This is a stub journal that carries one side of a swinging ring in a fixed steel seat; two face each other on one axis. All distances run along that axis from the ring's centre.

The seat's wall lies between 110 and 130 mm and can be bored as you need. It has a flat spot 36 mm across on its outside, and there is free room out to 155 mm. In the ring sits a taper roller bearing 30203 with a 17 mm bore. Its inner ring spans 88 to 101.25 mm and must be pushed inward from its outer end. The pair of bearings has to be preloaded at assembly, to suit each seat's real size.

The journal carries half the actuator's thrust: 6 kN at peak, square to the axis, while the ring rocks by over 40°. The actuator also leans up to 33° towards the axis, which then puts up to 6.5 kN along it, outward on one of the two journals. Expect chips and dust. Forty a year are needed. They go in from outside, after the ring is in place.

Since it goes in from outside and must also set the preload, the trunnion is a screw with a journal on its nose. An M24 × 1.5 thread fills the seat's wall, and a 32 mm head stops on a 0.5 mm shim. Changing the shim's thickness moves the shoulder that pushes the bearing, so preload doesn't depend on tightening torque. Thread locker keeps the rocking ring from working the screw loose.

The journal is ground to 16.99 mm and slides into the bearing. Behind it a 21.6 mm shoulder meets the inner ring at 101.25 mm.

The highest bending is where the trunnion leaves the wall: 6,000 N × 15.4 mm on a 21.6 mm section gives 93 MPa. At the journal's root it is about 82 MPa. The 6.5 kN along the axis enters at the shoulder and leaves by the thread; on the 21.6 mm section it adds 18 MPa, so 111 MPa at the very most. 42CrMo4 has ample reserve for both.

It is turned and threaded from bar. An 8 mm hexagon socket is broached in the head, and nickel plating protects it.

CAD program (build123d, mm):

```python
"""Outer trunnion."""

from collections import namedtuple
from build123d import *

DOWN = (0, 0, -1)
PITCH = {3: 0.5, 4: 0.7, 5: 0.8, 6: 1, 8: 1.25, 10: 1.5, 12: 1.75, 14: 2, 16: 2, 20: 2.5}
POINT = 0.3  # a 118 degree drill's point, in diameters
Bore = namedtuple("Bore", "at way d depth kind blind pitch")


def holes(spots, way, d, depth, kind="drilled", blind=False, pitch=None):
    """Holes that start at spots: drilled, reamed or tapped; or, with a flat floor, sunk or bored."""
    return [Bore(tuple(at), tuple(way), d, depth, kind, blind, pitch or PITCH.get(d)) for at in spots]


SEAT_PAD_R = 130
RING_FLOOR = 88
TAPER = (17, 40, 13.25)  # taper roller bearing 30203, drawn without its sealing discs
SHIM = (25, 35, 0.5)  # DIN 988, its thickness chosen to preload the bearings
CONE_BACK = RING_FLOOR + TAPER[2]
JOURNAL_R = TAPER[0] / 2 - 0.005
TRUNNION_HEAD = SEAT_PAD_R + SHIM[2]
OUTER_TRUNNION = [(0, RING_FLOOR + 1), (JOURNAL_R, RING_FLOOR + 1, 0.8), (JOURNAL_R, CONE_BACK), (10.8, CONE_BACK), (10.8, 109.8), (12, 111), (12, SEAT_PAD_R - 3), (10.8, SEAT_PAD_R - 3),
                  (10.8, TRUNNION_HEAD), (16, TRUNNION_HEAD), (16, SEAT_PAD_R + 10, 1), (0, SEAT_PAD_R + 10)]
SOCKET = (8, 7)


def chamfered(points):
    """The corners of a turned section, with its chamfers worked out."""
    out = []
    for before, p, after in zip(points[-1:] + points[:-1], points, points[1:] + points[:1]):
        here = Vector(p[:2])
        out += [tuple(here + (Vector(q[:2]) - here).normalized() * p[2])[:2] for q in (before, after)] if len(p) > 2 else [p]
    return out


def section(points):
    """Sketch of a turned section, to revolve about Z."""
    with BuildSketch(Plane.XZ) as sketch:
        Polygon(*chamfered(points), align=None)
    return sketch.sketch


def pilot_of(bore):
    """Diameter and full depth of the drill that goes before a tap or reamer."""
    if bore.kind == "tapped":
        return round(bore.d - bore.pitch + 0.01, 1), bore.depth + (2 * bore.pitch if bore.blind else 0)
    if bore.kind == "reamed":
        return round(bore.d) - (0.2 if bore.d < 13.2 else 0.5), bore.depth + (1 if bore.blind else 0)
    return bore.d, bore.depth


def drill(bores):
    cuts = []
    for bore in bores:
        d, deep = pilot_of(bore)
        pointed = bore.blind and bore.kind != "reamed"
        floor = [(bore.d / 2, bore.depth), (d / 2, bore.depth), (d / 2, deep), (0, deep + POINT * d)] if pointed else [(bore.d / 2, deep), (0, deep)]
        face = Face(Wire.make_polygon([(r, 0, z) for r, z in dict.fromkeys([(0, 0), (bore.d / 2, 0), *floor])]))
        cuts.append(Plane(bore.at, z_dir=bore.way) * Solid.revolve(face, 360, Axis.Z))
    add(cuts, mode=Mode.SUBTRACT)


def socket(z, across, deep, pilot=False):
    with BuildSketch(Plane.XY.offset(z)) as hexagon:
        RegularPolygon(across / 2, 6, major_radius=False)
    extrude(hexagon.sketch, -deep, mode=Mode.SUBTRACT)
    if pilot:
        drill(holes([(0, 0, z)], DOWN, across - 0.1, deep + 1, blind=True))


with BuildPart() as trunnion:
    revolve(section(OUTER_TRUNNION))
    socket(OUTER_TRUNNION[-1][1], *SOCKET, pilot=True)

result = trunnion.part
```
